A low-built prosthetic foot has a straight steel spring that climbs from the toes to the ankle over a flat sole leaf. The heel end of the wedge between them needs a shock absorber.

Take the sole leaf's top, on the leg's axis, as datum.
- The sole leaf is flat and 36 mm wide; it can move up at the heel.
- The spring is 28 mm wide. Its underside rises backward at 20°, stands 36 mm up at the datum, and ends 33 mm behind it.
- Two M8 bolt heads, 14 mm across and 4.4 mm high, stand out of that underside, 7 and 22 mm behind the datum.
- Heel strike loads the part with about 1.25 kN at every step.
- Wet shoes, −15 to 65 °C.
- 200 a year.

A block of rubber that fills the wedge needs no fixing but glue. EPDM copes with water and cold, and pressing forms the slope and the recesses at once.

It is 25 mm wide, a little narrower than the spring, so that it can bulge. It reaches from 16 mm ahead of the datum to 30 mm behind. On the sole leaf that gives 46 × 25 mm, and 1.25 kN presses with 1.1 MPa on average. The rubber is 65 Shore A: it then gives by about 7 mm, 18% of the block's mean height of 38 mm.

The top follows the 20° slope from 30 mm high at the front, and levels off at 45 mm near the back.

The bolt heads would otherwise hold the block off the spring. Two upright round recesses, 14 mm wide, take them; each floor lies 7 mm below the spring at the bolt's axis. They open upward, so the mould's pins draw straight out. Below them the rubber stays solid.

The model, in build123d:

```python
"""Low heel cushion, as it sits in the foot: y runs toward the heel, z up.

The origin lies on the leg's axis, 21 mm below the sole leaf's top. The keel is the steel spring.
"""

import math
from build123d import *

SOLE_Z = 14
THROUGH = 300
BOLT_HEAD = 14
SOLE_THICK = 5
KEEL_THICK = 8
SOLE_SWELL = 7
KEEL_TIP = -138
KEEL_KNEE = -104
KEEL_BEND = 64
KEEL_SLOPE = 9
LOW_KEEL_SLOPE = 20
LOW_KEEL_END = 33
LOW_KEEL_BOLTS = (118, 134)
LOW_CUSHION = (-16, 30)
CUSHION_HALF = 12.5
CUSHION_TOP = 66
CUT = Mode.SUBTRACT


def sin(angle):
    return math.sin(math.radians(angle))


def cos(angle):
    return math.cos(math.radians(angle))


def tan(angle):
    return math.tan(math.radians(angle))


def side(x):
    """The plane of a side profile (y, z) at x."""
    return Plane.YZ.offset(x)


def toward(at, way):
    """A place whose z points along way."""
    return Location(Plane(origin=at, z_dir=way))


def outline(corners):
    """A face through corners (u, v) or (u, v, radius); a fourth number is the radius of an anticlockwise arc that leads there."""
    points, runs = [Vector(*c[:2]) for c in corners], []
    for k, (corner, p) in enumerate(zip(corners, points)):
        radius = corner[2] if len(corner) > 2 else 0
        back, on = (points[k - 1] - p).normalized(), (points[(k + 1) % len(points)] - p).normalized()
        half = back.get_angle(on) / 2
        runs.append([p + back * (radius / tan(half)), p + (back + on).normalized() * (radius / sin(half) - radius), p + on * (radius / tan(half))] if radius else [p])
    edges = []
    for run, following, corner in zip(runs, runs[1:] + runs[:1], corners[1:] + corners[:1]):
        chord = following[0] - run[-1]
        if len(run) == 3:
            edges.append(Edge.make_three_point_arc(*run))
        if len(corner) == 4:
            rise = corner[3] - math.sqrt(corner[3] ** 2 - chord.length ** 2 / 4)
            edges.append(Edge.make_three_point_arc(run[-1], run[-1] + chord / 2 + Vector(chord.Y, -chord.X).normalized() * rise, following[0]))
        elif chord.length > 1e-6:
            edges.append(Edge.make_line(run[-1], following[0]))
    return Face(Wire(edges))


def across(face, x0, x1=None, mode=Mode.ADD):
    """Extrudes a side profile from x0 to x1, or x0 to each side."""
    x0, x1 = sorted((x0, -x0 if x1 is None else x1))
    extrude(side(x0) * face, x1 - x0, dir=(1, 0, 0), mode=mode)


def oblong(u0, u1, v0, v1, radius=0):
    return outline([(u0, v0, radius), (u1, v0, radius), (u1, v1, radius), (u0, v1, radius)])


def boss(at, way, d, length, mode=Mode.ADD):
    with Locations(toward(at, way)):
        Cylinder(d / 2, length, align=(Align.CENTER, Align.CENTER, Align.MIN), mode=mode)


def hole(at, way, d, depth):
    boss(at, way, d, depth, CUT)


LEAF_Z = SOLE_Z + SOLE_THICK


def keel_z(y, slope=KEEL_SLOPE):
    """The height of a keel's underside where it rises from the sole leaf."""
    return LEAF_Z + (y - KEEL_KNEE) * tan(slope)


LOW_KEEL_LINE = [(KEEL_TIP, LEAF_Z), (KEEL_KNEE, LEAF_Z), (LOW_KEEL_END, keel_z(LOW_KEEL_END, LOW_KEEL_SLOPE))]
LOW_KEEL_FACE = Plane(origin=(0, KEEL_KNEE, LEAF_Z), x_dir=(1, 0, 0), z_dir=(0, -sin(LOW_KEEL_SLOPE), cos(LOW_KEEL_SLOPE)))
span = LOW_CUSHION
line = LOW_KEEL_LINE
bolts = LOW_KEEL_BOLTS

with BuildPart() as piece:
    across(oblong(*span, SOLE_Z + SOLE_SWELL, CUSHION_TOP), CUSHION_HALF)
    across(outline([line[1], *((*p, KEEL_BEND + KEEL_THICK) for p in line[2:-1]), line[-1], (line[-1][0], THROUGH), (KEEL_KNEE, THROUGH)]), THROUGH, mode=CUT)
    for up in bolts:
        hole(LOW_KEEL_FACE.from_local_coords((0, up, 0)) - (0, 0, BOLT_HEAD / 2), (0, 0, 1), BOLT_HEAD, THROUGH)

result = piece.part
```
